- First gear of a servo's reduction: it sits on the motor shaft and drives a 59-tooth wheel.
- Datum: the wheel's underside, on the motor's axis. The wheel is 1.0 mm thick, module 0.25, 20° pressure angle, profile shift -0.2, at 8.9 mm centres.
- Required reduction: 4.9 : 1.
- Shaft: 1.5 mm across, with a flat that leaves 1.3 mm. The flat starts 0.1 mm below the datum, and the shaft ends 1.5 mm above it. The motor's boss ends 2.3 mm below the datum.
- Motor and pinion go in together from below, through a 5.5 mm hole that narrows to about 5.1 mm. A fixed roof lies 2.2 mm above the datum.
- 12.2 mN·m at stall and up to 22,200 rpm, greased, near a hot motor.
- 50,000 a year.

A reduction of 4.9 against 59 teeth gives 12 teeth. At module 0.25 the plain centre distance is 8.875 mm; the extra 0.025 mm is a tenth of a module, so the pinion's shift is +0.3. That also thickens the feet of its small teeth.

The tooth force is only 12.2 mN·m / 1.5 mm = 8 N, but at 22,200 rpm wear decides, so the steel is case-hardened. Metal injection moulding brings the fine teeth ready formed.

The bore is drilled and broached to the shaft's D shape with 0.02 mm of play. The flat carries the torque. Oil-proof retaining compound that bears the motor's heat must fill the gap, since nothing else holds the pinion down: loose, it could climb 0.7 mm to the roof and leave only 0.6 mm of the wheel's width in mesh. About 0.5 mm of metal remains between the round bore and the tooth roots.

A 1.9 mm countersink at the lower mouth stops on the end of the flat and sets the height. The pinion is 1.8 mm long and overlaps the 1.0 mm wheel at both faces, so small height errors cost no tooth width.

The part in build123d (millimetres):

```python
"""Motor pinion. z = 0 is its underside, 0.3 below the underside of the wheel."""

from collections import namedtuple
from math import acos, cos, pi, radians, sin, tan
from build123d import *

SLIP = 0.02  # play of the bore on the shaft's diameter, so that the pinion goes on by hand
Gear = namedtuple("Gear", "module teeth shift tip backlash")  # backlash: off each tooth
PRESSURE_ANGLE = 20
FAST_BACKLASH = 0.025
MOTOR_PINION = Gear(0.25, 12, 0.3, 3.65, FAST_BACKLASH)
EDGE = 0.1  # broken edges
WHEEL_CHAMFER = 0.2
MOTOR_PINION_L = 1.8
MOTOR_PINION_MOUTH = 1.9
MOTOR_PINION_PILOT = 1.1
MOTOR_SHAFT_D, MOTOR_FLAT = 1.5, 1.3


def half_section(points):
    """(radius, height) points, ready to be revolved about Z."""
    with BuildSketch(Plane.XZ) as sketch:
        Polygon(*points, align=None)
    return sketch.sketch


def polar(radius, angle):
    return radius * cos(angle), radius * sin(angle)


def root_radius(gear):
    return gear.module * (gear.teeth / 2 - 1.25 + gear.shift)


def base_radius(gear):
    return gear.module * gear.teeth / 2 * cos(radians(PRESSURE_ANGLE))


def half_tooth(gear, radius):
    """Half the angle that a tooth takes up at this radius; inside the base circle its flanks are radial."""
    pressure = radians(PRESSURE_ANGLE)
    thickness = gear.module * (pi / 2 + 2 * gear.shift * tan(pressure)) - gear.backlash
    roll = acos(min(1.0, base_radius(gear) / radius))
    return thickness / (gear.module * gear.teeth) + tan(pressure) - pressure - tan(roll) + roll


def tooth_gaps(gear, z=0.0):
    """All gaps of a gear that has a tooth on +X."""
    root, rim, middle = root_radius(gear), gear.tip / 2 + 0.02, pi / gear.teeth
    foot = max(root, base_radius(gear))
    radii = [foot + (rim - foot) * share for share in (0, 0.15, 0.4, 0.7, 1)]
    with BuildSketch() as gap:
        with BuildLine():
            flank = Spline([polar(r, half_tooth(gear, r) - middle) for r in radii])
            corner = polar(root, half_tooth(gear, root) - middle)
            if foot > root:
                Line(corner, flank @ 0)
            Line(flank @ 1, (rim + gear.module, 0))
            RadiusArc(corner, (root, 0), -root)
            mirror(about=Plane.XZ)
        make_face()
    with BuildSketch(Plane.XY.offset(z)) as gaps:
        with PolarLocations(0, gear.teeth, start_angle=180 / gear.teeth):
            add(gap.sketch)
    return gaps.sketch


def shaft_section(play=0.0):
    """The motor's shaft, with its flat on +X."""
    with BuildSketch() as sketch:
        Circle((MOTOR_SHAFT_D + play) / 2)
        with Locations((MOTOR_FLAT - (MOTOR_SHAFT_D - play) / 2, 0)):
            Rectangle(MOTOR_SHAFT_D, 2 * MOTOR_SHAFT_D, align=(Align.MIN, Align.CENTER), mode=Mode.SUBTRACT)
    return sketch.sketch


def band(diameter, low, high, below=EDGE, above=EDGE):
    """The outline of a diameter between two heights, with a chamfer at either end."""
    r = diameter / 2
    return ([(r - below, low)] if below else []) + [(r, low + below), (r, high - above)] + ([(r - above, high)] if above else [])


MOTOR_PINION_OUTLINE = band(MOTOR_PINION.tip, 0, MOTOR_PINION_L, 0, WHEEL_CHAMFER)


def motor_pinion_blank():
    with BuildPart() as blank:
        revolve(half_section([(0, 0), *MOTOR_PINION_OUTLINE, (0, MOTOR_PINION_L)]), Axis.Z)
        extrude(tooth_gaps(MOTOR_PINION), MOTOR_PINION_L, mode=Mode.SUBTRACT)
    return blank.part


with BuildPart() as pinion:
    add(motor_pinion_blank())
    with Locations(Plane.XY.reverse()):
        CounterSinkHole(MOTOR_PINION_PILOT / 2, MOTOR_PINION_MOUTH / 2, MOTOR_PINION_L, 90)
    extrude(shaft_section(SLIP), MOTOR_PINION_L, mode=Mode.SUBTRACT)

result = pinion.part
```
